A small camera watches the manipulator's jaws from low in the skid's starboard bow. I need the bracket that carries it; 12 a year.

It bolts to the inner face of a plastic side panel, through two 9 mm holes on a level line, 134 mm apart. Measure from the aft hole. The middle of the camera's clamp goes 111 mm forward, 32 down and 55 inboard, and the camera looks level, 45° inboard of straight ahead. The clamp's foot is 36 × 20 mm with two M5 threads 22 apart, one above the other, and lies 32 mm from the camera's axis, on the outboard side. The camera is 36 mm in diameter and 70 long, centred in the clamp. Its lead arrives from astern and needs a place for an M4 tie mount. Allow for a 100 N knock on the lens end, in sea water.

One piece of 3 mm 316 does the job: a flat root on the panel, and a wing folded 45° inboard that the clamp stands on. The sheet's angle sets the camera's aim, so there's nothing to adjust.

The wing is 36 wide like the clamp's foot, and 56 long, with the M5 holes 42 mm from the fold. The lens end lies 77 mm along the wing and 34 off it, so 100 N gives at most 8.4 N m at the fold, over 36 × 3² / 6 = 54 mm³, or 156 MPa. The steel yields at about 205.

The forward bolt lies beyond the fold. A 22 mm strip of the root therefore runs past above the wing, and a 3 mm slot parts the two; it starts 10 mm behind the fold, so the bend doesn't tear. Below the aft bolt is an M4 thread for the tie mount. The blank is laser cut, folded once, tapped and tumbled.

The part in build123d (millimetres):

```python
"""Arm camera bracket. It lies on the skid's side with x up and y to the bow; its wing is folded inboard.
The origin is on the panel's face, at the fold and the middle of the wing's width; the aft hole is at (32, -105)."""

from collections import namedtuple
from build123d import *

Clamp = namedtuple("Clamp", "bore wall reach foot thick pitch rows screw depth")  # reach: from the bore's axis to the foot
LINK_W = 22
ARM_CAMERA_CLAMP, ARM_CAMERA_AIM = Clamp(36, 7, 32, 36, 20, 22, (0,), 5, 12), 45
WING_AT, WING_L, WING_CLAMP_AT, WING_T, WING_RELIEF = (418, 38), 56, 42, 3, 10  # the wing of its bracket
ARM_Y = 380
ARM_BOLTS = [(ARM_Y + y, z) for y in (-67, 67) for z in (70, 125)]
CLEAR = {3: 3.4, 4: 4.5, 5: 5.5, 6: 6.6, 8: 9, 10: 11}
UP = (0, 0, 1)
STARBOARD = (1, 0, 0)
AHEAD = (0, 1, 0)
UNDER_TOP = (Align.CENTER, Align.CENTER, Align.MAX)
SIDES = (-1, 1)


def outline(corners):
    """A face through corners (x, y), or (x, y, radius) where they are rounded."""
    with BuildSketch() as face:
        with BuildLine():
            Polyline(*[c[:2] for c in corners], close=True)
        make_face()
        for x, y, radius in [c for c in corners if len(c) == 3]:
            fillet(face.vertices().sort_by_distance((x, y, 0))[0], radius)
    return face.sketch


def seat(point, way, across=None):
    """A place whose z axis points out of the work."""
    return Plane(point, x_dir=across, z_dir=way).location


def seats(points, z, way=UP):
    return [seat((x, y, z), way, STARBOARD) for x, y in points]


def drill(places, diameter, depth):
    with Locations(*places):
        Cylinder(diameter / 2, depth, align=UNDER_TOP, mode=Mode.SUBTRACT)


WING_BOLTS = ARM_BOLTS[::2]  # to starboard these holes are free
WING_HOLES = [(z - WING_AT[1], y - WING_AT[0]) for y, z in WING_BOLTS]
WING = Pos(0, 0, WING_T / 2) * Rot(ARM_CAMERA_AIM, 0, 0)  # in the middle of the sheet, with y along the wing
WING_SCREWS = [(s * ARM_CAMERA_CLAMP.pitch / 2, WING_CLAMP_AT) for s in SIDES]
WING_TIES = {"arm camera bracket": seat((0, -105, WING_T), UP, AHEAD)}


def folded(path, thick, width, inside_radius):
    """A strip of that width along x, folded along a line through its middle in the y-z plane."""
    with BuildPart() as strip:
        with BuildLine(Plane.YZ) as line:
            FilletPolyline(*path, radius=inside_radius + thick / 2)
        start, onward = (Vector(0, *point) for point in path[:2])
        with BuildSketch(Plane(start, x_dir=STARBOARD, z_dir=onward - start)):
            Rectangle(width, thick)
        sweep(path=line.wire())
    return strip.part


def wing_root():
    """The flat part of the arm camera's bracket."""
    half, ((up, aft), (_, bow)), rim = ARM_CAMERA_CLAMP.foot / 2, WING_HOLES, LINK_W / 2
    return outline([(-half, aft - rim, 6), (up + rim, aft - rim, 8), (up + rim, bow + rim, 8), (up - rim, bow + rim, 8), (up - rim, -WING_RELIEF), (-half, -WING_RELIEF)])


tip = (WING * Pos(0, WING_L, 0)).position
with BuildPart() as bracket:
    extrude(wing_root(), WING_T)
    add(folded([(-WING_RELIEF, WING_T / 2), (0, WING_T / 2), (tip.Y, tip.Z)], WING_T, ARM_CAMERA_CLAMP.foot, inside_radius=WING_T))
    drill(seats(WING_HOLES, WING_T), CLEAR[8], WING_T)
    drill([WING * place for place in seats(WING_SCREWS, WING_T / 2)], CLEAR[5], WING_T)
    drill(WING_TIES.values(), 4, WING_T)  # M4

result = bracket.part
```
